- Holds the rear ends of the two thin shell halves that enclose a helicopter's tail gear case.
- Datum: the centre of the case's flat back face, which is 46 mm square and looks aft.
- The face has two M3 threads, 6 mm deep, 11.5 mm above and below the centre.
- Each shell half is 1.1 mm ABS with one 4.5 mm hole, for a 3.9 × 13 mm thread-forming screw. The holes are 17 mm aft of the face, about 25 mm either side of the keel and 2 mm low. The skin there closes toward the tail at about 45° to the keel, and the screws stand square to it.
- Air load: about 7 N on each half's rear end, with vibration from the tail rotor.
- Everything must lie inside the shell. 30 a year.

This is a small bracket with two slanting arms whose ends must match a curved skin. Printing gives that shape directly, and ASA holds a thread-forming screw well enough for 7 N.

A foot plate, 34 × 32 mm and 3 mm thick, takes the two M3 screws into the case. A bar across its back, 9 mm deep with the plate, joins it to the arms.

Each arm is a 10 mm round post that points along its screw, outward and aft. Its end is cut to the inside of the shell, so the skin rests on the full face and isn't pulled out of shape. A 2.9 mm hole leaves about 3.5 mm of wall round the thread, and is deep enough for the whole screw.

Printed on its foot plate, the arms rise at about 45 degrees and need no support.

CAD program (CadQuery, mm):

```python
"""Tail former."""

import math
import cadquery as cq

CLEAR = {3: 3.4, 4: 4.5, 5: 5.5, 6: 6.6, 8: 9}
BOOM_Z = 640
TAIL_X = -1640
CASE_X = (-21, 64)
HULL = [(-1688, 5, 634, 646, 640, 2.2, 2.2), (-1684, 17, 618, 658, 639, 2.3, 2.3), (-1672, 29, 602, 670, 637, 2.6, 2.6), (-1645, 37, 590, 676, 635, 2.8, 2.8),
        (-1580, 40, 586, 678, 634, 2.8, 2.8), (-1400, 42, 586, 684, 635, 2.8, 2.8), (-1100, 48, 585, 694, 640, 2.8, 2.8), (-950, 53, 579, 700, 640, 2.8, 2.7),
        (-850, 66, 550, 703, 630, 2.7, 2.6), (-650, 112, 450, 709, 580, 2.6, 2.7), (-540, 139, 392, 712, 545, 2.6, 3), (-460, 155, 356, 714, 520, 2.6, 3.2),
        (-320, 177, 348, 716, 500, 2.5, 3.4), (-190, 189, 345, 721, 490, 2.5, 3.4), (-110, 195, 333, 748, 485, 2.3, 3.4), (-25, 199, 321, 776, 480, 2.2, 3.4),
        (110, 202, 319, 768, 475, 2.25, 3.4), (220, 200, 328, 754, 470, 2.4, 3.4), (330, 194, 340, 735, 465, 2.7, 3.4), (400, 188, 342, 710, 460, 3, 3.4),
        (500, 178, 344, 656, 455, 3.3, 3.4), (600, 164, 347, 603, 450, 3.3, 3.3), (690, 138, 356, 551, 448, 3, 3), (740, 106, 378, 512, 447, 2.8, 2.8),
        (765, 64, 410, 481, 447, 2.5, 2.5), (773, 29, 431, 462, 447, 2.3, 2.3), (775, 8, 442, 452, 447, 2.2, 2.2)]
WALL, DRAFT, SEAM = 1.1, 3.5, 0.4
CONE_SEAM = -1400
CONE = (HULL[0][0], CONE_SEAM - SEAM)
RUN_OUT, SKIRT = 8, 3  # how far the forming tools run on past the seams and the rim
TAIL_FORMER = (-1678, 11.5, 3)  # x of the cone's rear screws; on the tail case: its screws above and below the boom's axis, and its foot's thickness
CROWN_LINE, KEEL_LINE = 1, -1


def count_up_to(values, limit):
    """How many of the rising values do not exceed the limit."""
    return sum(value <= limit for value in values)


def hull_curve():
    """Close rows on curves that pass through those of HULL and never overshoot them."""
    steps = [math.hypot(b[0] - a[0], 2 * max(abs(v - u) for u, v in zip(a[1:4], b[1:4]))) for a, b in zip(HULL, HULL[1:])]
    rates = [[(v - u) / h for u, v in zip(a, b)] for a, b, h in zip(HULL, HULL[1:], steps)]
    slopes = [rates[0], *([2 * p * q / (p + q) if p * q > 0 else 0 for p, q in zip(a, b)] for a, b in zip(rates, rates[1:])), rates[-1]]
    rows = []
    for k, h in enumerate(steps):
        for t in (i / round(h) for i in range(round(h))):
            rows.append([(1 + 2 * t) * (1 - t) ** 2 * a + t * (1 - t) ** 2 * h * p + t * t * (3 - 2 * t) * b + t * t * (t - 1) * h * q
                         for a, b, p, q in zip(HULL[k], HULL[k + 1], slopes[k], slopes[k + 1])])
    return rows + [list(HULL[-1])]


def hull_rows(wall):
    """The rows of the surface that lies a wall inside the skin."""
    rows, out = hull_curve(), []
    for k, row in enumerate(rows):
        a, b = rows[max(k - 1, 0)], rows[min(k + 1, len(rows) - 1)]
        widening = [way * (b[i] - a[i]) / (b[0] - a[0]) for i, way in ((1, 1), (2, -1), (3, 1))]
        steepest = max(widening, key=abs) if max(widening) * min(widening) > 0 and min(map(abs, widening)) > 0.25 else 0
        ahead = wall * math.sin(math.atan(steepest)) * min(1, min(map(abs, widening)) * 2 - 0.5) if steepest else 0
        side, keel, crown = (wall * math.hypot(1, m) - m * ahead for m in widening)
        out.append([row[0] + ahead, row[1] - side, row[2] + keel, row[3] - crown, *row[4:]])
    return out


def hull_height(row, y, line):
    """The z of a section's crown or keel, at a distance y from the seam."""
    _, half, keel, crown, mid, above, below = row
    high, power, s = (crown - mid, above, y / half) if line > 0 else (keel - mid, below, y / half)
    lean = math.copysign(min(math.tan(math.radians(DRAFT)) * half, 0.3 * abs(high)), high)
    return mid + (high - lean * s) * (1 - max(s, 0) ** power) ** (1 / power)


def hull_row(x, wall=0.0):
    rows = hull_rows(wall)
    k = count_up_to([row[0] for row in rows], x)
    return [a + (b - a) * (x - rows[k - 1][0]) / (rows[k][0] - rows[k - 1][0]) for a, b in zip(rows[k - 1], rows[k])]


def on_flank(x, side):
    """The plane on the skin's widest line, looking outward."""
    behind_it, row, ahead = (hull_row(x + dx) for dx in (-1, 0, 1))
    return cq.Plane(origin=(x, side * row[1], row[4]), normal=(behind_it[1] - ahead[1], 2 * side, 0))


def hull_section(row, rim):
    """Half of a section, from keel to crown round the port side, closed along y = rim."""
    x, half, *_, above, below = row
    points, count = [], 12
    for line, power in ((KEEL_LINE, below), (CROWN_LINE, above)):
        across = [rim + (half - rim) * math.sin(k * math.pi / 600) ** (2 / power) for k in range(300)] + [half]
        fine = [cq.Vector(x, y, hull_height(row, y, line)) for y in across]
        run = [0]
        for a, b in zip(fine, fine[1:]):
            run.append(run[-1] + (b - a).Length)
        quarter = []
        for k in range(count):
            s = run[-1] * k / count
            i = count_up_to(run, s) - 1
            quarter.append(fine[i] + (fine[i + 1] - fine[i]) * ((s - run[i]) / (run[i + 1] - run[i])))
        points += quarter[::-1] if points else quarter + [fine[-1]]
    return cq.Wire.assembleEdges([cq.Edge.makeSpline(points, parameters=list(range(2 * count + 1))), cq.Edge.makeLine(points[-1], points[0])])


def hull_body(span, wall=0.0):
    """The port half of the hull over a span of x and its run-outs, or with a wall the room inside it."""
    rows, stations = hull_rows(wall), [row[0] for row in hull_curve()]

    def index(x):
        k = min(max(count_up_to(stations, x) - 1, 0), len(rows) - 2)
        return k + min(max((x - stations[k]) / (stations[k + 1] - stations[k]), 0), 1)

    first, last = index(span[0] - RUN_OUT), index(span[1] + RUN_OUT)
    count = max(round((last - first) / 32), 26)
    places = [first + (last - first) * k / count for k in range(count + 1)]
    picked = [[a + (b - a) * (p - k) for a, b in zip(rows[k], rows[k + 1])] for p in places for k in [min(int(p), len(rows) - 2)]]
    return cq.Solid.makeLoft([hull_section(row, -SKIRT if wall else SEAM) for row in picked])


def make_tail_former():
    """Screwed to the back of the tail case; its two arms reach the shell. The origin lies 21 mm ahead of the centre of the case's back face; x points forward and z up."""
    screw_x, screws, foot = TAIL_FORMER
    at, back = on_flank(screw_x, 1), CASE_X[0]
    arm = (
        cq.Workplane(at).workplane(offset=2).circle(10 / 2).extrude(-19)
        .intersect(cq.Workplane(obj=hull_body(CONE, WALL)))
        .cut(cq.Workplane(at).circle(2.9 / 2).extrude(-14))
        .translate((-TAIL_X, 0, -BOOM_Z))
    )
    bridge = cq.Workplane("YZ", origin=(back, 0, at.origin.z - BOOM_Z)).rect(24, 8).extrude(-9)
    holes = (
        cq.Workplane("YZ", origin=(back, 0, 0))
        .pushPoints([(0, -screws), (0, screws)])
        .circle(CLEAR[3] / 2)
        .extrude(-foot)
    )
    return (
        cq.Workplane("YZ", origin=(back, 0, 0))
        .rect(34, 2 * (screws + 4.5))
        .extrude(-foot)
        .edges("|X")
        .fillet(4)
        .union(bridge)
        .union(arm)
        .union(arm.mirror("XZ"))
        .cut(holes)
    )


result = make_tail_former()
```
